Eight of these carry the two suction bars of a carton gripper below its cross beams, which makes 3,200 a year. The top of the bar is the datum: it has an M10 thread through its 12 mm wall into the vacuum chamber, and the underside of the beam lies 78 mm above it, where an M8 screw comes down through the beam and reaches up to 15 mm further. When the robot swings a carton, each hanger bears about 75 N sideways and, as the carton tilts the bars, up to 300 N along its axis. The bar must stay airtight, and every gram counts against the payload.

A round column is the quickest thing to make 3,200 times a year, so I turn it from 24 mm 6061-T6 bar in one piece with its stud.

Held at both ends, the column bends in an S, and 75 N x 39 mm gives only 2.9 N m at each end. The 24 mm shoulder takes that by pressing on the bar, so the stud is mainly pulled. A neck of 7.6 mm beside the shoulder lets the thread run out and the shoulder seat flat, which also gives sealant a full ring to close.

The M10 stud is 11 mm long, 1 mm less than the wall, and doesn't stand into the vacuum chamber. At the top an M8 thread 20 mm deep takes the beam's screw with room to spare. Small chamfers break the edges, and the piece is anodised.

A column that is round all over gives a spanner no hold: the shoulder can't be drawn down properly on its sealant, and loosening the beam's screw can turn the hanger and open the seal. So it has two milled flats, 21 mm across and 12 mm high, at the middle of its height, where the S has no bending.

CAD program (build123d, mm):

```python
"""Hanger."""

import math
from collections import namedtuple
from build123d import *

LEAD_IN = 1
REAM_STOCK = 0.3
PITCH = {3: 0.5, 4: 0.7, 5: 0.8, 6: 1, 8: 1.25, 10: 1.5, 12: 1.75, 16: 2, 20: 2.5, 24: 3}
NOTCH_DEPTH = 1.2
SIDE = Plane.YZ


def oblong(x0, x1, y0, y1, r=0):
    return [(x0, y0, r), (x1, y0, r), (x1, y1, r), (x0, y1, r)]


def centred(w, h, r=0):
    return oblong(-w / 2, w / 2, -h / 2, h / 2, r)


def outline(corners, inset=0):
    """A face from corners (x, y) or (x, y, radius), drawn in by inset."""
    points = [Vector(c[0], c[1]) for c in corners]
    hand = math.copysign(1, sum(a.cross(b).Z for a, b in zip(points, points[1:] + points[:1])))
    runs = []
    for k, corner in enumerate(corners):
        a, b = (points[k] - points[k - 1]).normalized(), (points[(k + 1) % len(points)] - points[k]).normalized()
        tip = points[k] + Vector(-a.Y - b.Y, a.X + b.X) * (hand * inset / (1 + a.dot(b)))
        if len(corner) > 2 and corner[2]:
            r, half = max(corner[2] - inset * hand * math.copysign(1, a.cross(b).Z), 0.5), math.acos(a.dot(b)) / 2
            runs.append([tip - a * r * math.tan(half), tip + (b - a).normalized() * r * (1 / math.cos(half) - 1), tip + b * r * math.tan(half)])
        else:
            runs.append([tip])
    edges = []
    for run, following in zip(runs, runs[1:] + runs[:1]):
        if len(run) > 1:
            edges.append(Edge.make_three_point_arc(*run))
        if (following[0] - run[-1]).length > 1e-6:
            edges.append(Edge.make_line(run[-1], following[0]))
    face = Face(Wire(edges))
    return face if face.normal_at().Z > 0 else -face


def half_section(steps):
    """The sketch of a round piece from (diameter, z) or (diameter, z, radius)."""
    return Plane.XZ * outline([(s[0] / 2, *s[1:]) for s in steps])


def round_body(steps, at=(0, 0), on=Plane.XY):
    """A solid of revolution; steps run from one end of its axis to the other."""
    return on * (Pos(*at) * Solid.revolve(half_section([(0, steps[0][1]), *steps, (0, steps[-1][1])]), 360, Axis.Z))


def prism(corners, z0, z1, on=Plane.XY, edge=0):
    solid = Solid.extrude(Pos(0, 0, z0) * outline(corners), (0, 0, z1 - z0))
    if edge:
        solid = solid.fillet(edge, [e for e in solid.edges() if abs(e.center().Z - (z0 + z1) / 2) > 1e-3])
    return on * solid


Seat = namedtuple("Seat", "name plane d rise open mouth", defaults=(0, 0))
Flat = namedtuple("Flat", "name plane w h rise")
Notch = namedtuple("Notch", "name plane length")
Holes = namedtuple("Holes", "name plane spots d depth kind pitch over mouth", defaults=("drill", 0, 0, 0))


def tap_drill(holes):
    """Diameter and depth of the hole under a thread."""
    pitch = holes.pitch or PITCH[holes.d]
    return round(holes.d - pitch + 0.01, 1), holes.depth + math.ceil(2 * pitch)


def countersink(holes):
    """Diameter of a 90 degree countersink where the drill starts."""
    return holes.d + 2 * (holes.mouth + holes.over)


def cutters(f):
    """What a machined feature takes away."""
    if isinstance(f, Seat):
        mouth = [(f.d, f.mouth - LEAD_IN), (f.d + 2 * LEAD_IN, f.mouth), (f.d + 2 * LEAD_IN, f.mouth + 0.5)] if f.mouth else [(f.d, f.rise)]
        return [round_body([(f.d, 0), *mouth], on=f.plane)]
    if isinstance(f, Flat):
        return [prism(centred(f.w, f.h), 0, f.rise, f.plane)]
    if isinstance(f, Notch):
        vee = [(0, -NOTCH_DEPTH), (2 * NOTCH_DEPTH, NOTCH_DEPTH), (-2 * NOTCH_DEPTH, NOTCH_DEPTH)]
        run_out = Pos(-f.length / 2, 0, -NOTCH_DEPTH) * Solid.make_cone(0, 2 * NOTCH_DEPTH, 2 * NOTCH_DEPTH)
        return [f.plane * prism(vee, -f.length / 2, f.length / 2, SIDE), f.plane * run_out]
    steps = [(f.d, -f.depth), (f.d, -f.mouth), (countersink(f), f.over)] if f.mouth else [(f.d, -f.depth), (f.d, f.over)]
    if f.kind == "tap":
        core, deep = tap_drill(f)
        steps = [(core, -deep), (core, -f.depth), *steps]
    elif f.kind == "ream":
        steps = [(f.d - REAM_STOCK, -f.depth - 1), (f.d - REAM_STOCK, -f.depth), *steps]
    return [round_body(steps, at, f.plane) for at in f.spots]


def sink(*features):
    """Cuts seats and holes into the part being built."""
    if features:
        add([cutter for f in features for cutter in cutters(f)], mode=Mode.SUBTRACT)


def closed(steps):
    return [(0, steps[0][1]), *steps, (0, steps[-1][1])]


def make_turned(steps, *features):
    with BuildPart() as piece:
        revolve(half_section(steps), Axis.Z)
        sink(*features)
    return piece.part


POST_D = 24
POST_H = 78
POST = [(8, -11), (10, -10), (10, -3), (7.6, -3), (7.6, 0), (POST_D - 1, 0), (POST_D, 0.5), (POST_D, POST_H - 0.5), (POST_D - 1, POST_H)]
POST_THREAD = Holes("beam screw", Plane.XY.offset(POST_H), [(0, 0)], 8, 20, "tap")
# A spanner on two flats draws the shoulder down on its sealant, and holds the hanger while the beam's screw is turned.
POST_ACROSS, POST_FLAT_H = 21, 12
POST_FLATS = [Flat("spanner flat", Plane((k * POST_ACROSS / 2, 0, POST_H / 2), x_dir=(0, 1, 0), z_dir=(k, 0, 0)), POST_D, POST_FLAT_H, POST_D - POST_ACROSS) for k in (1, -1)]

result = make_turned(closed(POST), POST_THREAD, *POST_FLATS)
```
